A robot's printed nylon hand turns on this shaft; two are needed a year. Heights are from the underside of the bearing housing. The hand's ear is 10 mm thick and 38 mm across, and lies 2 to 12 mm below. It can be given any recess, but nothing may stand above its upper face except the shaft itself. Two 12 x 24 x 6 mm bearings sit at 1.5 to 7.5 and 24 to 30 mm above, and a pulley with a 12 mm bore and a 4 mm key at 31 to 50 mm. A spacer 15 mm in diameter fills the gap between the bearings' inner rings, and a 1 mm shim the gap between the upper bearing and the pulley. The drive can push 8.3 N m through the joint when the hand meets its stop. Both the pulley and the hand must be clamped endways.

Nylon is the weak partner, so the torque has to spread. A head 28 mm in diameter and 6 mm thick sinks into the ear, with two flats 18 mm apart. Each flat is 21 mm long, and at 8.3 N m the pressure at its edge is about 18 MPa, which nylon bears. The head is bedded in epoxy, which fills the printed recess's play.

Below the head a 12 mm stub goes on through the ear and stops 0.5 mm short of its far face. An M5 screw in it, with a wide washer, therefore clamps the nylon between washer and head.

Above, a 15 mm shoulder carries the lower bearing. A 12 mm journal runs on through both bearings and the pulley, with a 4 x 16 mm keyseat and an M4 end thread. It ends 0.5 mm inside the pulley, so that the screw clamps the stack.

The part is turned from 42CrMo4; flats and keyseat are milled.

The part in CadQuery (millimetres):

```python
"""Wrist shaft."""

import cadquery as cq

PITCH = {3: 0.5, 4: 0.7, 5: 0.8, 6: 1, 8: 1.25}  # ISO metric coarse
CORE = {3: 2.5, 4: 3.3, 5: 4.2, 6: 5, 8: 6.8}
LEAD_IN = 0.5  # chamfer on seats and shaft ends
END_GAP = 0.5  # a shaft ends this far short of its hub, so that the end screw clamps the stack
SHIM_T = 1
KEYS = {3: (1.8, 1.4), 4: (2.5, 1.8), 5: (3, 2.3)}  # DIN 6885: depth in the shaft, in the hub
BEARINGS = {6901: (12, 24, 6), 6902: (15, 28, 7), 7202: (15, 35, 11), 6803: (17, 26, 5), 6903: (17, 30, 7), 6003: (17, 35, 10)}
BELT_W = 16
SMALL, MIDDLE, BIG, LARGE = 20, 30, 32, 40  # teeth
FLANGE_T = {SMALL: 1, MIDDLE: 1, BIG: 1.5, LARGE: 0}
PULLEY_L = {teeth: BELT_W + 1 + 2 * t for teeth, t in FLANGE_T.items()}
LINK_T = 30
LINK_GAP = 2
END_CAP_LIP = 1.5
FLANGE_SHAFT = (34, 3, 15)  # shared with the arm's other shafts; only the last is used here, as the shoulder's diameter
JOURNAL, ARM_KEY = BEARINGS[6901][0], (4, 16)
PULLEY_TOP = LINK_T + SHIM_T + PULLEY_L[SMALL]
JOURNAL_L = PULLEY_TOP - END_GAP
WRIST_HEAD, WRIST_FLATS, WRIST_STUB = (28, 6), 18, 12  # the head is bedded in epoxy in the hand's ear, and drives it
EAR_T = 10
WRIST_END = -LINK_GAP - EAR_T + END_GAP


def end_thread(m, depth):
    """A countersunk, tapped blind hole, from the origin up along z."""
    core, sink = CORE[m], m + 0.6
    drilled = depth + 2.5 * PITCH[m]
    return (
        cq.Workplane("XZ")
        .polyline([
            (0, 0),
            (sink / 2, 0),
            (m / 2, (sink - m) / 2),
            (m / 2, depth),
            (core / 2, depth),
            (core / 2, drilled),
            (0, drilled + 0.3 * core),  # the drill's point
        ])
        .close()
        .revolve(360, (0, 0), (0, 1))
    )


def shaft_outline(start, steps):
    """Radius and z along the outside, with a lead-in at both ends."""
    points, z = [], start
    for d, end in steps:
        points += [(d / 2, z), (d / 2, end)]
        z = end
    (r0, z0), (r1, z1) = points[0], points[-1]
    return [(r0 - LEAD_IN, z0), (r0, z0 + LEAD_IN), *points[1:-1], (r1, z1 - LEAD_IN), (r1 - LEAD_IN, z1)]


outline = shaft_outline(
    WRIST_END,
    # diameter, and the z at which it ends
    [(WRIST_STUB, -LINK_GAP - WRIST_HEAD[1]), (WRIST_HEAD[0], -LINK_GAP), (FLANGE_SHAFT[2], END_CAP_LIP), (JOURNAL, JOURNAL_L)],
)
shaft = (
    cq.Workplane("XZ")
    .polyline([(0, WRIST_END), *outline, (0, JOURNAL_L)])
    .close()
    .revolve(360, (0, 0), (0, 1))
)

shaft = shaft.cut(end_thread(5, 10).translate((0, 0, WRIST_END)))
shaft = shaft.cut(end_thread(4, 8).rotate((0, 0, 0), (1, 0, 0), 180).translate((0, 0, JOURNAL_L)))

# the keyseat faces +x
width, length = ARM_KEY
keyseat = (
    cq.Workplane("YZ", origin=(JOURNAL / 2 - KEYS[width][0], 0, JOURNAL_L - PULLEY_L[SMALL] / 2))
    .slot2D(length, width, 90)
    .extrude(width)
)
shaft = shaft.cut(keyseat)

flats = (
    cq.Workplane("XY", origin=(0, 0, -LINK_GAP - EAR_T))
    .pushPoints([(side * WRIST_FLATS, 0) for side in (-1, 1)])
    .box(WRIST_FLATS, WRIST_HEAD[0], EAR_T, centered=(True, True, False))
)
shaft = shaft.cut(flats)

result = shaft
```
